Ten spray nozzles on a greenhouse robot's mast are fed by one upright pipe. Measured from its lower end, five double nozzle holders for 16 mm pipe clamp on at 185, 531, 877, 1,223 and 1,569 mm, each drawing liquid at the front and at the rear; two 16 mm pipe clamps hold it to the mast at 230 and 1,311 mm; a valve with a 16 mm compression socket closes the bottom, and a compression cap the top. It carries 10 litres a minute of crop chemicals at up to 15 bar, plants may pull with 100 N at its upper end, and 30 are needed a year.

Every neighbour grips a 16 mm outside, so the choice is wall and material. I take 304 tube with a 1.5 mm wall, for the chemicals and so that the compression rings have a firm wall to bite on.

Pressure is no problem: 1.5 MPa × 13 / (2 × 1.5) = 6.5 MPa. The 13 mm bore carries 10 L/min at 1.3 m/s, so little pressure is lost on the way to the top nozzles. The pull of plants is the harder case. With the upper clamp at 1,311 mm, the end stands about 320 mm above it, so 100 N gives 32 N·m, or 140 MPa in the plain tube.

The pipe is sawn to 1,645 mm, which leaves 76 mm above the top holder for its clamp and the cap. At each level a 6 mm hole goes through both walls, front and rear, and feeds both sides of a holder. The holes just below the upper clamp are the weak spot: a pull fore or aft leaves about 30 N·m there, some 250 MPa, and soft 304 stays bent from about 210. So with the clamp at 1,311 mm the pipe stays bent from about 84 N, short of its 100 N. I therefore ask the mast's designer to weld the upper clamp's arm 100 mm higher, which puts the clamp at 1,411 mm from the pipe's lower end. The pipe is plain there, between two holders, and 100 N then leaves about 20 N·m at these holes, or 165 MPa, so the pipe springs back. The five are cross-drilled in one jig so that they line up, and the pipe is passivated.

The part in build123d (millimetres):

```python
"""Nozzle pipe."""

from build123d import *

X = Vector(1, 0, 0)
Z = Vector(0, 0, 1)
PIPE_D = 16
PIPE_WALL = 1.5
PIPE_Z0 = 695
PIPE_Z1 = 2340
PIPE_PORT = 6
NOZZLE_ZS = tuple(880 + 346 * k for k in range(5))


def seat(at, z=Z, x=None):
    """A place with its Z along z."""
    z = Vector(z).normalized()
    return Plane(origin=at, z_dir=z, x_dir=x or (X if abs(z.Z) > 0.99 else Z.cross(z))).location


def rod(d, start, end, along=Z, at=(0, 0, 0), mode=Mode.ADD):
    with Locations(seat(Vector(at) + Vector(along).normalized() * ((start + end) / 2), along)):
        Cylinder(d / 2, abs(end - start), mode=mode)


def holes(d, places, depth=None):
    """Holes from each place: through all, or to a depth each way."""
    with Locations(*places):
        Hole(d / 2, depth)


with BuildPart() as pipe:
    rod(PIPE_D, 0, PIPE_Z1 - PIPE_Z0)
    Hole(PIPE_D / 2 - PIPE_WALL)
    holes(PIPE_PORT, [seat((0, 0, z - PIPE_Z0), X) for z in NOZZLE_ZS], PIPE_D)

result = pipe.part
```
